We need a small spindle that carries a motor's rotation from the rear end of its shaft to two encoders. Measure from the shaft's end face, rearward.

The shaft offers a 10 mm pilot bore, 7 mm deep, and an M8 thread from there to 24 mm deep. A 60-degree centre widens the bore's mouth to 12 mm and takes up its first 1.7 mm. The first encoder's hub has an 8 mm bore and sits from 6.8 to 26.7 mm; it is turned to any angle and then clamped by set screws. A rubber lip seal for a 6 mm shaft runs from 28.5 to 35.5 mm. A coupling with a 6 mm bore begins at 40 mm, and its set screw presses at 43.5 mm.

Both encoders need true running, up to 2,000 rpm. Torque is only that of the encoders and the seal. The spindle must come out with a hand tool when the brake is serviced. Splash water can reach the rear of the seal. 3,000 a year.

True running decides the front end. A thread does not centre, so a 9.98 mm pilot, 6 mm long, does that in the shaft's bore. The shaft's centre and the pilot's own lead-in leave 3.8 mm of it to guide. The M8 stud behind it only pulls the 15 mm collar against the end face. A 6.2 mm relief between pilot and thread lets the thread run out.

From the collar rearward the diameters only step down, but for one groove in the seat, so everything slides on from behind. The seat is 7.98 mm, from 5 to 27 mm, longer than the encoder's hub at both ends. After a short cone, 5.98 mm runs to 47 mm for seal and coupling.

The collar has two flats 13 mm apart for a spanner. A flat 0.5 mm deep covers the last 7 mm, so the coupling's set screw does not raise a burr on the round.

The first encoder's M3 set screws press at 24.4 mm. The hub has only 0.02 mm of play, so on a plain round their burr could jam it when it is drawn off, and it must come off before the spindle can. The seat therefore has a groove 7.4 mm in diameter from 22.6 to 26.2 mm, all the way round because the hub is clamped at any angle. It gives the burr 0.29 mm of room, and the hub still sits on the full seat in front of the screws and behind them.

It is turned from 303 stainless bar, which machines freely and does not rust under the seal's lip. Spindle and encoder seat are turned together. The stud is then turned with the seat held in a collet, which keeps the two ends in line.

CAD program (CadQuery, mm):

```python
"""Shaft extension."""

import cadquery as cq

LEAD_IN = 0.5
TAIL_PILOT_D = 10
TAIL_PILOT_L = 7
STUD_L, STUD_RELIEF_D, STUD_RELIEF_L = 21, 6.2, 3
EXTENSION_COLLAR_D, EXTENSION_COLLAR_L, EXTENSION_FLATS = 15, 5, 13
EXTENSION_SEAT_END, EXTENSION_L, FLAT_L, FLAT_DEEP = 28, 47, 7, 0.5
ENCODER_BORE = 8
SCREW_GROOVE_D, SCREW_GROOVE_AT, SCREW_GROOVE_W = 7.4, 22.6, 3.6
SECOND_SHAFT_D = 6


def extension_profiles():
    """The stud and the spindle, each from its tip to the collar's rim."""
    pilot, collar, spindle = (TAIL_PILOT_D - 0.02) / 2, EXTENSION_COLLAR_D / 2, (SECOND_SHAFT_D - 0.02) / 2
    pilot_l, seat = TAIL_PILOT_L - 1, (ENCODER_BORE - 0.02) / 2
    relief, groove = STUD_RELIEF_D / 2, SCREW_GROOVE_D / 2
    stud = [
        (3.1, -STUD_L), (4, 0.9 - STUD_L),
        (4, -pilot_l - STUD_RELIEF_L), (relief, -pilot_l - STUD_RELIEF_L), (relief, -pilot_l),
        (pilot - LEAD_IN, -pilot_l), (pilot, LEAD_IN - pilot_l), (pilot, 0),
        (collar - LEAD_IN, 0), (collar, LEAD_IN),
    ]
    rear = [
        (spindle - LEAD_IN, EXTENSION_L), (spindle, EXTENSION_L - LEAD_IN), (spindle, EXTENSION_SEAT_END),
        (seat, EXTENSION_SEAT_END - 1),
        # keeps the burr of the encoder's set screws below the seat
        (seat, SCREW_GROOVE_AT + SCREW_GROOVE_W), (groove, SCREW_GROOVE_AT + SCREW_GROOVE_W),
        (groove, SCREW_GROOVE_AT), (seat, SCREW_GROOVE_AT),
        (seat, EXTENSION_COLLAR_L), (collar - LEAD_IN, EXTENSION_COLLAR_L), (collar, EXTENSION_COLLAR_L - LEAD_IN),
    ]
    return stud, rear


stud, rear = extension_profiles()
extension = (
    cq.Workplane("XZ")
    .polyline([(0, -STUD_L), *stud, *rear[::-1], (0, EXTENSION_L)])
    .close()
    .revolve(360, (0, 0), (0, 1))
)

# for the spanner
flats = (
    cq.Workplane("XY")
    .pushPoints([(0, EXTENSION_FLATS / 2 + 1.5), (0, -EXTENSION_FLATS / 2 - 1.5)])
    .box(EXTENSION_COLLAR_D, 3, EXTENSION_COLLAR_L, centered=(True, True, False))
)

# for the coupling's set screw
screw_flat = (
    cq.Workplane("XY")
    .box(SECOND_SHAFT_D, 2, FLAT_L, centered=(True, False, False))
    .translate((0, SECOND_SHAFT_D / 2 - FLAT_DEEP, EXTENSION_L - FLAT_L))
)

result = extension.cut(flats).cut(screw_flat)
```
